- Clamps the rear edge of a 22 kg glass screen to an upright steel spine inside a robot's column; 200 a year.
- Datum: the glass's lower edge, and the upright line of the clamp screws. The glass is 1252 mm high.
- Seven M5 screws come from the spine through the glass, the first 60 mm up and then every 185 mm. Each pulls with 3 kN and reaches 9 mm past the bar's near face. Rubber pads, 40 mm high and 28 mm wide, lie between bar and glass at each.
- The display's edge is 20 mm ahead of the line; its flexible leads fold back through that gap. The casing's wall is 31.5 mm behind the line.
- Two driver boards, 520 by 22 mm, sit on the far face, with their middles 350 and 910 mm up.
- The casing's panel on the far side is held here by three M4 standoffs, 6 mm ahead of the line, 220, 660 and 1150 mm up.
- The screen is exchanged together with its boards.

Seven separate plates could clamp the glass, but the boards need a carrier and must leave with the screen. One bar does both jobs: 1220 mm long, almost as high as the glass.

The screws reach 9 mm in, so I make it 10 mm thick and tap it right through. In aluminium, 9 mm is 1.8 times the M5 screw's diameter, ample for 3 kN, and no loose nuts can fall into the column.

The width is 40 mm, set off-centre: 15 mm ahead of the screws and 25 mm behind. In front this covers the pads and leaves 5 mm for the leads to fold round. Behind, it makes a shelf for the boards and stays 6.5 mm off the casing.

Three M4 threads take the standoffs. Flat bar of 40 by 10 mm is a stock size, so the part is sawn to length, drilled and tapped in a jig, with no milling.

The part in FreeCAD (millimetres):

```python
"""Clamp bar. Bonded to the cover glass on the bench, it carries the panel's driver boards; the screen is fitted and changed as one with it.

The origin is the robot's: the glass's lower edge lies at z = 530, the line of the clamp screws at x = 348. Ahead is -x, the far side +y."""

import FreeCAD as App
import Part
from FreeCAD import Vector

SHEET = 1.5
PAD_SQUEEZED = 2.5
COLUMN = 66
SPINE_T = 25
SPINE_BACK = -COLUMN / 2 + SHEET
SPINE_FACE = SPINE_BACK + SPINE_T
GLASS_T = 5
GLASS_Y = SPINE_FACE + PAD_SQUEEZED
BAR_X, BAR_W, BAR_T, BAR_LOW, BAR_L = 333, 40, 10, 560, 1220
BAR_Y = GLASS_Y + GLASS_T + PAD_SQUEEZED
BAR_SCREW_X = BAR_X + 15
BAR_SCREW_ZS = [590 + 185 * k for k in range(7)]
BACK_SCREW_X = 342
BACK_SCREW_ZS = (750, 1190, 1680)

bar = Part.makeBox(BAR_W, BAR_T, BAR_L, Vector(BAR_X, BAR_Y, BAR_LOW))
for d, x, zs in ((5, BAR_SCREW_X, BAR_SCREW_ZS), (4, BACK_SCREW_X, BACK_SCREW_ZS)):
    for z in zs:
        bar = bar.cut(Part.makeCylinder(d / 2, 3 * BAR_T, Vector(x, BAR_Y - BAR_T, z), Vector(0, 1, 0)))

result = bar
Part.show(result)
```
